A front mower hangs and rolls 15° each way on a pivot, and this upright (60 a year) carries it above a shelf 297 mm below the pivot's centre. Measured from that centre, the pivot's bracket ends 115 mm behind, with a 25 mm pin on the axis and M12 bolts at ±62 mm, 12 and 125 mm down; two plastic strips, 52 × 335 × 15 mm with M8 screws at 128 mm pitch, need backing 65.5 mm behind the centre, at ±221 mm and 118 mm down, leaning 14° inwards. A 24 mm tie swings 180 mm below the pivot and pulls forward with up to 40 kN through a 64 mm pad on the rear, where welded ribs stand 90 mm out and a cross stiffener 216 mm down.

The strips need backing further forward than the pivot bracket, so one sheet is folded into a hat section: a middle wall with a flange on each side, standing 49.5 mm forward. Four bends also stiffen it. It is laser cut from 8 mm S235, which folds well at a 10 mm inside radius.

The section tapers from foot to top, so the 62 mm flanges lean with the strips and the wide foot spreads the load on the shelf.

The tie gets an arc slot 28 mm wide, 2 mm clear of it on each side. It runs 19° each way, so the tie never reaches its end. The slot ends 73 mm out, inside the ribs, and leaves 25 mm of metal to the lower bracket bolts' holes. The stiffener backs its lower lip. How the lips stand 40 kN is to be tested.

A 26 mm hole passes the pin, and 13.5 and 9 mm holes take the bolts and the strips' screws.

The part in FreeCAD (millimetres):

```python
"""Tower. The pivot's centre lies at (0, -500, 900); the front is toward -y and z points up."""

import math
import FreeCAD as App
import Part
from FreeCAD import Vector

SIDES = (-1, 1)
Y, Z = Vector(0, 1, 0), Vector(0, 0, 1)
CLEAR = {3: 3.4, 4: 4.5, 5: 5.5, 6: 6.6, 8: 9, 10: 11, 12: 13.5, 16: 17.5}
PIVOT = (0, -500, 900)
ROLL_MAX = 15
TOWER_T = 8
TOWER_Y = -385
TOWER_TOP = 949
SHELF_Z = 603
TOWER_HALF_TOP, TOWER_HALF_FOOT, TOWER_WEB, TOWER_FLANGE = 118, 205, 28, 62
TOWER_LEAN = math.degrees(math.atan2(TOWER_HALF_FOOT - TOWER_HALF_TOP, TOWER_TOP - SHELF_Z))
STRIP_T = 15
STRIP_X = 221
STRIP_Z = 782
STRIP_SCREWS = (-128, 0, 128)
TIE_R = 180
TIE_SLOT = 28
TIE_SWEEP = ROLL_MAX + 4
PIVOT_BOLTS = [(x, z) for x in (-62, 62) for z in (-12, -125)]
BEAM_W = 100
BEAM_FACE = BEAM_W / 2
FLANGE_Y = PIVOT[1] + BEAM_FACE + 0.5 + STRIP_T


def polygon_face(points):
    return Part.Face(Part.makePolygon(points + points[:1]))


def drill(shape, points, way, d, depth):
    return shape.cut([Part.makeCylinder(d / 2, depth, p, way) for p in points])


def clipped(corners, point, normal):
    """What is left of a flat polygon on the normal's side of a plane."""
    kept = []
    for a, b in zip(corners, corners[1:] + corners[:1]):
        here, there = (a - point).dot(normal), (b - point).dot(normal)
        if here > -1e-6:
            kept.append(a)
        if min(here, there) < -1e-6 and max(here, there) > 1e-6:
            kept.append(a + (b - a) * (here / (here - there)))
    return kept


def fold(facets, t, r, inward, limits=()):
    """Sheet metal from a chain of flat facets of one skin, each sharing an edge with the next.

    inward is the side of the first facet that the metal lies on, r the inside bend radius.
    The square-cut edges stay on the normal's side of each (point, normal) in limits.
    """
    flats = [list(facet) for facet in facets]
    a, b, c = flats[0][:3]
    normal = (b - a).cross(c - b).normalize()
    normals = [normal if normal.dot(inward) > 0 else normal * -1]
    bends, trims = [], [[] for _ in flats]
    for k, pair in enumerate(zip(flats, flats[1:])):
        start, end = [p for p in pair[0] if any((p - q).Length < 1e-6 for q in pair[1])]
        along = (end - start).normalize()
        middles = [sum(flat, Vector()) * (1 / len(flat)) - start for flat in pair]
        back, onward = [(m - along * m.dot(along)).normalize() for m in middles]
        angle = math.pi - math.acos(back.dot(onward))
        axis = onward.cross(back).normalize()
        outside = onward.dot(normals[k]) > 0
        setback = (r + t * outside) * math.tan(angle / 2)
        normals.append(App.Rotation(axis, math.degrees(angle)).multVec(normals[k]))
        near = (start + back * setback, back)
        far = (start + onward * setback, onward)
        trims[k].append(near)
        trims[k + 1].append(far)
        centre = near[0] + normals[k] * (r + t if outside else -r)
        bends.append((near, far, centre, axis, angle))

    for k, n in enumerate(normals):
        for point, way in trims[k] + [(p + m * (t * max(0, -n.dot(m))), m) for p, m in limits]:
            flats[k] = clipped(flats[k], point, way)
    solids = [polygon_face(flat).extrude(n * t) for flat, n in zip(flats, normals)]

    for k, (near, far, centre, axis, angle) in enumerate(bends):
        spans = [
            [(p - centre).dot(axis) for p in flat if abs((p - point).dot(way)) < 1e-5]
            for flat, (point, way) in zip(flats[k:], (near, far))
        ]
        low, high = max(map(min, spans)), min(map(max, spans))
        swept = [
            App.Rotation(axis, math.degrees(angle) * i / 8).multVec(near[0] + normals[k] * s - centre) + centre
            for s in (0, t)
            for i in range(9)
        ]
        for point, way in limits:
            lean = axis.dot(way)
            if abs(lean) > 0.1:
                reach = [(point - p).dot(way) / lean for p in swept]
                low, high = (max(low, *reach), high) if lean > 0 else (low, min(high, *reach))
        strip = [near[0] + axis * s + normals[k] * h for s, h in ((low, 0), (high, 0), (high, t), (low, t))]
        solids.append(polygon_face(strip).revolve(centre, axis, math.degrees(angle)))
    return solids[0].multiFuse(solids[1:]).removeSplitter()


def hood_facets(near, far):
    return [[near[k], near[k + 1], far[k + 1], far[k]] for k in range(len(near) - 1)]


def tower_half(z):
    return TOWER_HALF_FOOT + (TOWER_HALF_TOP - TOWER_HALF_FOOT) * (z - SHELF_Z) / (TOWER_TOP - SHELF_Z)


def tower_section(z):
    half = tower_half(z)
    right = [(half, TOWER_Y, z), (half + TOWER_WEB, FLANGE_Y, z), (half + TOWER_WEB + TOWER_FLANGE, FLANGE_Y, z)]
    return [Vector(-x, y, z) for x, y, z in reversed(right)] + [Vector(*p) for p in right]


def strip_place(s):
    return App.Placement(Vector(s * STRIP_X, FLANGE_Y, STRIP_Z), App.Rotation(Y, -s * TOWER_LEAN))


def swing_point(radius, angle):
    """Point around the pivot, at an angle from straight down."""
    a = math.radians(angle)
    return Vector(PIVOT[0] + radius * math.sin(a), TOWER_Y, PIVOT[2] - radius * math.cos(a))


def tie_slot():
    inner, outer = TIE_R - TIE_SLOT / 2, TIE_R + TIE_SLOT / 2
    a = math.radians(TIE_SWEEP)
    right = swing_point(TIE_R, TIE_SWEEP) + Vector(math.cos(a), 0, math.sin(a)) * (TIE_SLOT / 2)
    left = Vector(-right.x, right.y, right.z)
    arcs = [
        Part.Arc(swing_point(outer, -TIE_SWEEP), swing_point(outer, 0), swing_point(outer, TIE_SWEEP)),
        Part.Arc(swing_point(outer, TIE_SWEEP), right, swing_point(inner, TIE_SWEEP)),
        Part.Arc(swing_point(inner, TIE_SWEEP), swing_point(inner, 0), swing_point(inner, -TIE_SWEEP)),
        Part.Arc(swing_point(inner, -TIE_SWEEP), left, swing_point(outer, -TIE_SWEEP)),
    ]
    return Part.Face(Part.Wire([arc.toShape() for arc in arcs])).extrude(Y * TOWER_T)


tower = fold(
    hood_facets(tower_section(SHELF_Z), tower_section(TOWER_TOP)),
    TOWER_T,
    10,
    Y,
    [(Vector(0, 0, SHELF_Z), Z), (Vector(0, 0, TOWER_TOP), Z * -1)],
)
tower = drill(tower, [strip_place(s).multVec(Vector(0, 0, z)) for s in SIDES for z in STRIP_SCREWS], Y, CLEAR[8], TOWER_T)
tower = drill(tower, [Vector(x, TOWER_Y, PIVOT[2] + z) for x, z in PIVOT_BOLTS], Y, CLEAR[12], TOWER_T)
tower = drill(tower, [Vector(0, TOWER_Y, PIVOT[2])], Y, 26, TOWER_T)
tower = drill(tower, [Vector(s * 64, TOWER_Y, 930) for s in SIDES], Y, 17, TOWER_T)
tower = tower.cut(tie_slot())

result = tower
Part.show(result)
```
